Each levelling-rod joint of a palletizing arm turns on a pin that is held at one end only. All four joints take the same pin, so 1,200 are needed a year.

Heights run from the holding eye's face.

- Holding eye: a seat 54 H7, 22 deep, with six 9 mm holes on a 38 mm circle behind it.
- Turning eye: from 3 to 72 mm; its cap leaves room up to 73.
- Two taper bearings, 40 bore and 19 wide, with a 10 mm spacer between them, fill 13 to 61 mm.
- A lip seal for a 45 mm shaft lies at 4 to 12 mm.
- A self-locking slotted nut M35 × 1.5, 8 wide, draws the inner rings together; it needs no keyway in the pin.
- Worst load: 76 kN across the pin at 37 mm, in a crash.
- The joint swings to and fro, in grease.

A pin held at one end lives by its root. The crash bends it there with 76 × 35 mm = 2.66 kN m, which is 297 MPa in the 45 mm neck; at the step to 40 mm it is 290. Hardened 42CrMo4 bears that if both steps are rounded, and its ground surface suits the seal's lip. Sharp inner corners could crack in hardening or in a crash. So the neck has a 1.5 mm radius at the head, which ends 0.5 mm short of the seal, and the journal a groove at the 13 mm step, 0.6 mm deep and 2.5 wide, with 0.6 mm radii in its corners and a slope up to the journal. A plain radius there could hold the bearing off the step, which its inner ring meets with the small end, whose corner has no set size. In the groove, 38.8 mm across, the crash makes 318 MPa, which the steel bears too.

It is turned from bar in one piece. The 54 mm head fills the seat and stands 2 mm out of it, 1 mm short of the turning eye. Six M8 threads in its back draw it in: at about 26 kN each they clamp with 156 kN, which at the head's 27 mm radius resists 4.2 kN m of tipping, against 76 × 37 mm = 2.8.

The neck's end at 13 mm is the shoulder for the first bearing. The 40 mm journal stops 2 mm short of the second bearing's end, so that the nut presses on the ring and not on the pin. A relief lets the threading tool run out; its corners have 0.8 mm radii, against cracks in hardening.

The model, in FreeCAD:

```python
"""Pivot pin."""

import math
import FreeCAD as App
import Part
from FreeCAD import Vector

LEAD = 0.8  # lead-in chamfers
TIGHT, SLIP = 0.01, 0.03  # on diameter: a bearing's journal, a pilot
PITCH = {3: 0.5, 4: 0.7, 5: 0.8, 6: 1, 8: 1.25, 10: 1.5, 12: 1.75, 16: 2, 20: 2.5}
TAP_DRILL = {3: 2.5, 4: 3.3, 5: 4.2, 6: 5, 8: 6.8, 10: 8.5, 12: 10.2, 16: 14, 20: 17.5}


def polar(radius, angle, centre=(0, 0)):
    return (centre[0] + radius * math.cos(math.radians(angle)), centre[1] + radius * math.sin(math.radians(angle)))


def circle_of(radius, count, first=0, centre=(0, 0)):
    return [polar(radius, first + 360 * k / count, centre) for k in range(count)]


PIN_HEAD, PIN_HEAD_DEPTH, PIN_CIRCLE = 54, 22, 38
PIN_SEAL = (45, 62, 8)  # shaft, bore, width
PIN_BEARING = (40, 68, 19)  # 32008
PIN_SPACER = 10
PIN_NUT = (35, 52, 8)  # KM7, M35x1.5
PIVOT_GAP = 3
HOUSING_SHOULDER = 10


def on(z, points):
    return [(x, y, z) for x, y in points]


def tapped(spots, size, depth):
    """Tapped holes that go up from their spots: the thread and the deeper tap drill."""
    drill_depth = depth + math.ceil(3 * PITCH[size])
    tools = []
    for spot in spots:
        tools.append(Part.makeCylinder(size / 2, depth, Vector(*spot)))
        tools.append(Part.makeCylinder(TAP_DRILL[size] / 2, drill_depth, Vector(*spot)))
    return tools


def section(*corners):
    """A face in the xz plane inside corners (diameter, height), (diameter, height, chamfer) or (diameter, height, 0, rounding) of a turned piece."""
    points = [Vector(c[0] / 2, 0, c[1]) for c in corners]
    ends = []
    for k, (corner, here) in enumerate(zip(corners, points)):
        back = (points[k - 1] - here).normalize()
        ahead = (points[(k + 1) % len(points)] - here).normalize()
        chamfer = corner[2] if len(corner) > 2 else 0
        radius = corner[3] if len(corner) > 3 else 0
        half = back.getAngle(ahead) / 2
        reach = radius / math.tan(half) if radius else chamfer
        middle = here + (back + ahead).normalize() * (radius / math.sin(half) - radius) if radius else None
        ends.append((here + back * reach, middle, here + ahead * reach))
    edges = []
    for (start, middle, end), following in zip(ends, ends[1:] + ends[:1]):
        if middle is not None:
            edges.append(Part.Arc(start, middle, end).toShape())
        elif start.distanceToPoint(end) > 0:
            edges.append(Part.LineSegment(start, end).toShape())
        edges.append(Part.LineSegment(end, following[0]).toShape())
    return Part.Face(Part.Wire(edges))


def threaded_end(d, pitch, start, end, journal):
    """From a journal over a relief to the tip of a nut's thread."""
    shoulder = start - 2 * pitch
    relief = d - 1.6 * pitch
    return [(journal + TIGHT, shoulder, LEAD), (relief, shoulder, 0, 0.8), (relief, start, 0, 0.8), (d, start), (d, end, 1.2), (0, end)]


PIN_SHOULDER = PIVOT_GAP + HOUSING_SHOULDER
PIN_STACK = PIN_SHOULDER + 2 * PIN_BEARING[2] + PIN_SPACER
PIN_THREAD = (PIN_NUT[0], 1.5, PIN_STACK + 1, PIN_STACK + 10)  # diameter, pitch, start, end
PIN_ROOT = 1.5  # radius between head and neck; it ends short of the seal
PIN_GROOVE = (38.8, 1.5, 2.5, 0.6)  # at the first bearing's step: diameter, width of its floor, width with its slope, radius of its corners
PIN_SECTION = section(
    (0, -PIN_HEAD_DEPTH),
    (PIN_HEAD - SLIP, -PIN_HEAD_DEPTH, LEAD),
    (PIN_HEAD - SLIP, 2, 0.5),
    (PIN_SEAL[0], 2, 0, PIN_ROOT),
    (PIN_SEAL[0], PIN_SHOULDER, LEAD),
    (PIN_GROOVE[0], PIN_SHOULDER, 0, PIN_GROOVE[3]),
    (PIN_GROOVE[0], PIN_SHOULDER + PIN_GROOVE[1], 0, PIN_GROOVE[3]),
    (PIN_BEARING[0] + TIGHT, PIN_SHOULDER + PIN_GROOVE[2]),
    *threaded_end(*PIN_THREAD, PIN_BEARING[0]),
)
PIN_CUTS = tapped(on(-PIN_HEAD_DEPTH, circle_of(PIN_CIRCLE / 2, 6, 30)), 8, 17.5)


def make_pivot_pin():
    pin = PIN_SECTION.revolve(Vector(0, 0, 0), Vector(0, 0, 1), 360)
    return pin.cut(PIN_CUTS)


result = make_pivot_pin()
Part.show(result)
```
